Design the block into which the ultrafilter of a benchtop water purifier is screwed. It turns the ultrapure water from a horizontal tube down into the filter. Water may touch no brass or plain steel. Working pressure is 3 bar, proof 9 bar.

Datums are the filter's vertical axis and the top of the 1.5 mm steel leg on which the block stands.

- Filter, from below through a 19 mm hole in the leg: G1/4 thread 9 mm long, a 16 mm collar that stops against the block, and a nose 14 mm above the collar. The nose carries a flat silicone ring, 10.2 x 6.4 x 2 mm, to be squeezed by 20%.
- Tube connector, from behind: G1/8, 7 mm long, centred 20 mm above the leg, seated 24 mm behind the axis.
- Leg: two 3.8 mm holes, 14 mm either side and 10 mm behind the axis.

The display begins 28 mm up and 14 mm in front of the axis. Hands pull down with 60 N and tighten with about 0.3 N m. Yearly need: 500.

Two threaded ports have to meet at a right angle in a material that pure water tolerates. PP does, and at 500 a year a plain block, 40 x 36 x 28 mm, is milled with stock drills and taps instead of paying for a tool with threaded cores.

The filter's port ends in a flat seat 15.6 mm deep, finished with an end mill because a drill leaves a cone. The nose reaches 14 mm, so the 2 mm ring is left with 1.6 mm and is squeezed by 20% just as the collar stops. The thread is tapped 13.5 mm deep: 9 mm for the filter and three pitches for the tap's lead.

A 5 mm riser leads up to a 4.5 mm channel from the rear port. The port's drilled end stays 4.6 mm from the seat. Its thinnest wall, 3.1 mm on top, is thick for a 4.9 mm radius, so the stress peaks at the bore: 0.9 x (8² + 4.9²) / (8² - 4.9²) = 2.0 MPa at proof, where PP yields at about 30 MPa.

A pull on the filter presses the block onto the leg. The two tapping screws, in 2.7 mm pilots, mainly resist turning: 300 / 28 = 11 N each.

The model, in OpenSCAD:

```openscad
// Outlet socket.

$fn = 96;
eps = 0.01;

RING_SET = 1.6;
FILTER_NECK = 14;

// the depths take in 3 pitches of the tap's lead
G18 = 9.73;
G18_DRILL = 8.8;
G18_DEPTH = 11.5;
G14 = 13.16;
G14_DRILL = 11.8;
G14_DEPTH = 13.5;

PILOT = 2.7;
SOCKET = [40, 36, 28];
SOCKET_PORT = 20;
SOCKET_FIX = [for (x = [-14, 14]) [x, 10]];
SOCKET_BACK = SOCKET.y - 12;
SOCKET_PILOT = 13;

// diameter and depth
SEAT = [G14_DRILL, FILTER_NECK + RING_SET];
RISER = [5, SOCKET_PORT + 3];
PORT = [G18_DRILL, G18_DEPTH + 2];
CHANNEL = [4.5, SOCKET_BACK];

// bores up from the origin, through the face at z = 0
module bore(d, depth) {
    translate([0, 0, -eps])
        cylinder(d = d, h = depth + eps);
}

// G1/4 below for the ultrafilter, G1/8 behind for the tube's connector
module outlet_socket() {
    difference() {
        translate([-SOCKET.x / 2, SOCKET_BACK - SOCKET.y, 0])
            cube(SOCKET);

        for (size = [[G14, G14_DEPTH], SEAT, RISER])
            bore(size[0], size[1]);

        translate([0, SOCKET_BACK, SOCKET_PORT])
            rotate([90, 0, 0])
                for (size = [[G18, G18_DEPTH], PORT, CHANNEL])
                    bore(size[0], size[1]);

        for (at = SOCKET_FIX)
            translate(at)
                bore(PILOT, SOCKET_PILOT);
    }
}

outlet_socket();
```
